400,000 a year are needed of a cover that closes a drone's front arm from below, carries its geared motor and rotor shaft, and holds a folding leg. Datum in mm: rotor axis z, arm toward -x, z 0 at the arm's lower edge.

- Arm: round opening, radius 9, with a rebate out to x 11.2 at the outer side, then a channel about 7.4 wide. Its edge rises 0.035 per mm beyond x -11.
- Countersunk 1.4 mm screws from below at (-8.4, ±5.1), (-45, 0) and (9.25, 0). The first three meet bosses 4 above the edge, the last a ledge at 1.2. Under the two bosses at (-8.4, ±5.1) the arm's wall is cut away, 4 across, for the cover's own.
- Motor 7 x 20, axis at z 6.3, from x -9.4 to -29.4. Its pinion meshes with a gear on the rotor shaft, with 0.1 of backlash. A rubber pad in the arm presses the motor down at x -18.55.
- Two bushes for the shaft, 4 across and 2 long, lower faces at z 0.7 and 5.5.
- Leg on a 1.2 pin along y at x 5.95, z -2.85. A sprung 3 mm ball in the leg, pushing up with 10 N, must hold it down until 1 to 2 N act at the foot, 23.5 lower.
- The same part must fit left and right arms.

With 0.1 mm of backlash, motor and shaft cannot sit in two different parts. So the floor of this ABS moulding carries both: two saddles of the motor's own radius with a stop at each end, and a tower 6.4 mm across for the bushes. The tower's seats are 3.96 mm for a press fit, and each bush goes in flush with a moulded face, so its own length sets nothing.

Three ribs, 1.2 mm thick, run from the tower to the nearest screws. Pushes on rotor and leg reach the arm through them and not through the 1.2 mm floor alone.

Under the pod hangs a lug, 5.4 mm wide, with a 1.19 mm hole that grips the pin's knurl. Its middle is a cam of 1.9 mm radius, with a notch whose 40 degree flanks hold the ball when the leg is down. A slide in the mould cores the pin's hole.

Everything is symmetrical about the arm's middle plane, so one tool serves both sides.

CAD program (build123d, mm):

```python
"""Front cover."""

import math
from collections import namedtuple
from build123d import *

THIN = 1.0  # the arm's wall
RIB = 1.2  # ribs and floor
RIB_DRAFT = 0.5
SMALL, LARGE = 1.4, 1.7  # thread-forming screws
CLEAR = {SMALL: 1.6, LARGE: 1.9}
FRONT_FLOOR_Z = 29.4
Arm = namedtuple("Arm", "pod heading lean pivot floor root_h fold rise twist belly ramp step cover_screw inner outer notch brace skew")
FRONT = Arm(pod=(81, -57.2, 26.3), heading=-26.5, lean=4, pivot=(20.5, -22.5), floor=FRONT_FLOOR_Z, root_h=8.4, fold=114.5,
            rise=0.082, twist=0.0045, belly=0.035, ramp=(-57.5, -51.5), step=-57, cover_screw=-45,
            inner=((-48, 4.7), (-58, 5.3), (-68.8, 7)), outer=((-61, -4.7), (-66.5, -3.5), (-71.2, -0.4)), notch=22, brace=-43, skew=5)
ARM_W = 9.4
POD_R = 10
BULGE_X = 4.7
BULGE_R = 7.4
EAR = (-8.4, 5.1)
EAR_D = 3.8
EAR_H = 4
SUNK_HEAD_D = 2.5
SUNK_BY = 0.1
POD_SCREW_X = 9.25
POD_BOSS_D = 2.8
SKIRT = 0.9
POD_SCREW = (POD_SCREW_X, 0, SUNK_BY)
LEG_X = 3.1
LEG_PIVOT = (LEG_X + 2.85, 0, -2.85)
LEG_PIN_D = 1.2
LUG_BORE = LEG_PIN_D - 0.01
LUG_R, LUG_W = 1.45, 5.4
CAM_R, CAM_W, NOTCH_FLANK = 1.9, 2.4, 40  # a sprung ball in the leg clicks into a notch of this cam; it takes 1 to 2 N at the foot to fold the leg
BALL_D, BALL_LIFT = 3, 0.68
BALL_Z = LEG_PIVOT[2] - CAM_R - BALL_D / 2 + BALL_LIFT
MOTOR_D = 7
MOTOR_L = 20
MOTOR_X = -9.4
MOTOR_Z = 6.3
BUSH_D, BUSH_L, BUSH_Z, TOWER_D = 4, 2, (0.7, 5.5), 6.4  # each bush is pressed flush with a moulded face, so that its own length sets neither float nor mesh
BUSH_LAND, TOWER_RIB_Z = 0.3, 6.5  # the narrow shoulder gives under a long bush
BOTTOM = (Align.CENTER, Align.CENTER, Align.MIN)


def tan(degrees):
    return math.tan(math.radians(degrees))


def both(half):
    """A whole outline from its half on +x."""
    return [*half, *[(-p[0], *p[1:]) for p in reversed(half) if p[0]]]


def inset(points, by):
    """The outline that runs parallel inside another, seen from above."""
    flat = [Vector(p[0], p[1]) for p in points]
    sense = math.copysign(1, sum(a.cross(b).Z for a, b in zip(flat, flat[1:] + flat[:1])))
    inward = [Vector(0, 0, sense).cross(b - a).normalized() for a, b in zip(flat[-1:] + flat, flat)]
    moved = [p + (m + n) * by / (1 + m.dot(n)) for p, m, n in zip(flat, inward, inward[1:] + inward[:1])]
    return [(q.X, q.Y, *p[2:]) for p, q in zip(points, moved)]


def level(points, z):
    return [(p[0], p[1], z) for p in points]


def faceted(*rings):
    """A solid with straight sides from each ring of corners to the next."""
    return Solid.make_loft([Wire.make_polygon(ring) for ring in rings], ruled=True)


def prism(points, z0, z1, draft=0.0, at=None):
    """An outline, true at height `at`, that narrows upward by the draft (downward, if that is negative)."""
    at = z0 if at is None else at
    return faceted(*[level(inset(points, (z - at) * tan(draft)), z) for z in (z0, z1)])


def block(x0, x1, y0, y1, z0, z1, draft=0.0, at=None):
    return prism([(x0, y0), (x1, y0), (x1, y1), (x0, y1)], z0, z1, draft, at)


def peg(x, y, tip, root, d, draft=RIB_DRAFT):
    """An upright boss or core pin, d across at its tip and wider toward its root."""
    length = abs(root - tip)
    plane = Plane((x, y, tip), x_dir=(1, 0, 0), z_dir=(0, 0, root - tip))
    return Solid.make_cone(d / 2, d / 2 + length * tan(draft), length, plane) if draft else Solid.make_cylinder(d / 2, length, plane)


def across_y(profile, y0, y1):
    return faceted(*[[(x, y, z) for x, z in profile] for y in (y0, y1)])


def belly_z(arm, x):
    return max(0, -(x + POD_R + 1) * arm.belly)


def bulge(radius, x, height, base):
    """The pod's egg-shaped swelling, whose flanks run into a circle of radius `base`."""
    flank = math.acos((base - radius) / x)
    c, s = math.cos(flank), math.sin(flank)
    with BuildPart() as body:
        with BuildSketch():
            with BuildLine():
                ThreePointArc((x + radius * c, -radius * s), (x + radius, 0), (x + radius * c, radius * s))
                Polyline((x + radius * c, radius * s), (base * c, base * s), (-2, 0), (base * c, -base * s), (x + radius * c, -radius * s))
            make_face()
        extrude(amount=height, dir=(0, 0, 1), taper=2)
    return body.part


def cover_seat(play=0.0):
    """The rebate in the pod's swelling; with play, the cover's nose that lies in it."""
    return bulge(BULGE_R - SKIRT - play, BULGE_X, RIB, POD_R - THIN - 0.15 - 1.5 * play)


def cover_screws(arm):
    return [(x, y, belly_z(arm, x) + SUNK_BY) for x, y in (EAR, (EAR[0], -EAR[1]), (arm.cover_screw, 0))]


def motor_seat(play=0.0):
    return Solid.make_cylinder(MOTOR_D / 2 + play, MOTOR_L + 0.1, Plane((MOTOR_X + 0.05, 0, MOTOR_Z), z_dir=(-1, 0, 0)))


def leg_pin_hole(d):
    return Solid.make_cylinder(d / 2, 30, Plane((LEG_PIVOT[0], -15, LEG_PIVOT[2]), z_dir=(0, 1, 0)))


def arm_cover(arm):
    """Closes the arm from below and carries motor and rotor shaft, so that one moulding sets their mesh."""
    half, end, top = ARM_W / 2 - THIN - 0.12, arm.step + 5.5, BUSH_Z[1] + BUSH_L
    with BuildPart() as cover:
        Cylinder(POD_R - THIN - 0.12, RIB, align=BOTTOM)
        add(cover_seat(0.1))
        floor = [(x, belly_z(arm, x)) for x in (-5, -POD_R - 1, end)]
        add(across_y([*floor, *[(x, z + RIB) for x, z in reversed(floor)]], -half + 0.08, half - 0.08))
        add(peg(0, 0, top, 0.5, TOWER_D - 0.1))
        for x, y, boss_r in ((*EAR, EAR_D / 2 - 0.25), (EAR[0], -EAR[1], EAR_D / 2 - 0.25), (POD_SCREW_X, 0, POD_BOSS_D / 2 + 0.15)):  # ribs from the tower to its three screws
            reach = math.hypot(x, y) - boss_r
            with BuildPart():
                add(Rot(Z=math.degrees(math.atan2(y, x))) * block(2, reach, -RIB / 2, RIB / 2, 0.5, TOWER_RIB_Z, RIB_DRAFT, at=EAR_H))
                add(Solid.make_cone(reach + 2, TOWER_D / 2, TOWER_RIB_Z - EAR_H + 1.3, Plane.XY.offset(EAR_H - 1.3)).fuse(peg(0, 0, EAR_H - 1.3, 0, 2 * reach + 4)), mode=Mode.INTERSECT)
        for x in (MOTOR_X - 2.9, MOTOR_X - MOTOR_L + 2.9):  # saddles
            add(block(x - RIB / 2, x + RIB / 2, -3.2, 3.2, belly_z(arm, x) + 0.5, MOTOR_Z - 2.4, RIB_DRAFT))
        add(block(MOTOR_X - MOTOR_L - RIB - 0.05, MOTOR_X - MOTOR_L, -2.5, 2.5, belly_z(arm, MOTOR_X - MOTOR_L) + 0.5, MOTOR_Z - 2, RIB_DRAFT))  # stops at the motor's two ends
        add(block(MOTOR_X, MOTOR_X + RIB + 0.05, -2.8, 2.8, 0.5, MOTOR_Z - 2, RIB_DRAFT))
        for x, y, z in cover_screws(arm):
            add(peg(x, y, z - SUNK_BY + EAR_H, 0 if y else z + 0.3, EAR_D))
        for x, y, z in [*cover_screws(arm), POD_SCREW]:
            add([peg(x, y, z + (SUNK_HEAD_D - SMALL) / 2, z - 0.4, SMALL, 45), peg(x, y, -1, 9, CLEAR[SMALL], 0)], mode=Mode.SUBTRACT)
        add(motor_seat(), mode=Mode.SUBTRACT)
        with BuildSketch(Plane.XZ):  # seats of the two bushes, with lead-ins
            seat, (low, high) = BUSH_D / 2 - 0.02, BUSH_Z
            Polygon((0, 0), (seat + 0.5, 0), (seat + 0.45, low), (seat + 0.15, low), (seat, low + 0.3), (seat, low + BUSH_L), (seat - BUSH_LAND, low + BUSH_L),
                    (seat - BUSH_LAND, high), (seat, high), (seat, top - 0.3), (seat + 0.15, top), (0, top), align=None)
        revolve(axis=Axis.Z, mode=Mode.SUBTRACT)
    return cover.part


def leg_lug(radius, width):
    x, _, z = LEG_PIVOT
    with BuildPart() as lug:
        with BuildSketch(Plane.XZ):
            with Locations((x, z)):
                Circle(radius)
            Polygon((x - radius, z), (x + radius, z), (x + radius + 0.04, 0.5), (x - radius - 0.04, 0.5), align=None)
        extrude(amount=width, both=True)
        add(block(0, 9, -width / 2, width / 2, -6, 1, -1, at=z), mode=Mode.INTERSECT)
    return lug.part


def cam_notch():
    """A V with a flat root, whose flanks touch the ball when the leg is down."""
    apex, root = BALL_Z + BALL_D / 2 / math.cos(math.radians(NOTCH_FLANK)), BALL_Z + BALL_D / 2 + 0.05
    flank = [((apex - z) / tan(NOTCH_FLANK), z) for z in (root, BALL_Z)]
    return Pos(LEG_PIVOT[0]) * across_y(both(flank), -CAM_W / 2 - 0.1, CAM_W / 2 + 0.1)


with BuildPart() as cover:
    add([arm_cover(FRONT), leg_lug(LUG_R, LUG_W), leg_lug(CAM_R, CAM_W)])
    add([cam_notch(), leg_pin_hole(LUG_BORE)], mode=Mode.SUBTRACT)

result = cover.part
```
